- Job: carries a cabinet door on its hinge pin. Each of two hinges has one lug above and one below a fixed leaf.
- Datum: the pin's axis, upright.
- Door: 2 mm steel tray. The flange's inner face is 4.5 mm from the axis. It is flat from 8.5 mm behind the axis to 5 mm in front of it, where a bend starts.
- Pin: 5 mm. An 8 mm long knurl of 5.08 mm must hold in one lug of each pair; the 4.9 mm shank slides into the other.
- Leaf: its knuckle is 8.5 mm across, and turns beside the lug.
- Load: the door weighs 7 kg, its centre 290 mm from the axis; the hinges are 430 mm apart.
- Joined to the door before painting.
- 4,000 a year.

The door pulls on a hinge with 70 N × 290 / 430 = 47 N. Even if one lug takes it all, the bore sees 47 / (5 × 12) = 0.8 N/mm². Strength is no issue, so the lug is shaped for its weld and its bore.

I mill it from S235, which welds well to the door. Half is a round of 8.5 mm, flush with the leaf's knuckle. The other half runs out as a block to a flat 4.5 mm from the axis. The flat is 8.5 mm wide and lies wholly on the straight part of the flange, 0.75 mm short of the bend.

The lug is 12 mm long, so the 8 mm knurl is gripped over its full length. The bore is reamed to 5 mm: the knurl presses into it and the plain shank slides through, so one lug serves in all four places. The bores must be plugged while the door is painted: a coat of 0.06 mm would narrow them to 4.88 mm, and the 4.9 mm shank would no longer pass. The wall round the bore is 1.75 mm.

CAD program (build123d, mm):

```python
"""Hinge lug. The pin's axis is y, which points up. The flat, at +x, is welded inside the door's flange."""

import math
from build123d import *

door_half = 298.5
door_t = 2
hinge_x = 292
lug_l = 12
knuckle_d = 8.5
pin_d = 5
flange_gap = door_half - door_t - hinge_x
CUT = Mode.SUBTRACT


def across(axis, at):
    """The plane square to an axis: (y, z) for X, (x, z) for Y, (x, y) for Z."""
    return {"X": Plane.YZ.offset(at), "Y": Plane.XZ.offset(-at), "Z": Plane.XY.offset(at)}[axis]


def raised(sketch, axis, start, end, mode, draft):
    """Extrudes a sketch that lies at start; with draft, in degrees, it narrows toward end."""
    along = getattr(Axis, axis).direction * math.copysign(1, end - start)
    solids = extrude(sketch, abs(end - start), dir=along, mode=Mode.PRIVATE).solids()
    if draft:
        root = Plane(across(axis, start).origin, z_dir=along)
        solids = [solid.draft([face for face in solid.faces() if abs(face.normal_at().dot(along)) < 0.5], root, draft) for solid in solids]
    add(solids, mode=mode)


def rods(d, start, end, at=((0, 0),), axis="Z", mode=Mode.ADD, draft=0):
    with BuildSketch(across(axis, start)) as sketch:
        with Locations(*at):
            Circle(d / 2)
    raised(sketch.sketch, axis, start, end, mode, draft)


def holes(d, start, end, at=((0, 0),), axis="Z", draft=0):
    rods(d, start, end, at, axis, CUT, draft)


def pads(w, h, start, end, at=((0, 0),), axis="Z", r=0, mode=Mode.ADD, draft=0):
    with BuildSketch(across(axis, start)) as sketch:
        with Locations(*at):
            if 2 * r == min(w, h):
                SlotOverall(max(w, h), 2 * r, rotation=90 * (h > w))
            elif r:
                RectangleRounded(w, h, r)
            else:
                Rectangle(w, h)
    raised(sketch.sketch, axis, start, end, mode, draft)


with BuildPart() as part:
    rods(knuckle_d, -lug_l / 2, lug_l / 2, axis="Y")
    pads(flange_gap, knuckle_d, -lug_l / 2, lug_l / 2, [(flange_gap / 2, 0)], "Y")
    holes(pin_d, -lug_l / 2, lug_l / 2, axis="Y")

result = part.part
```
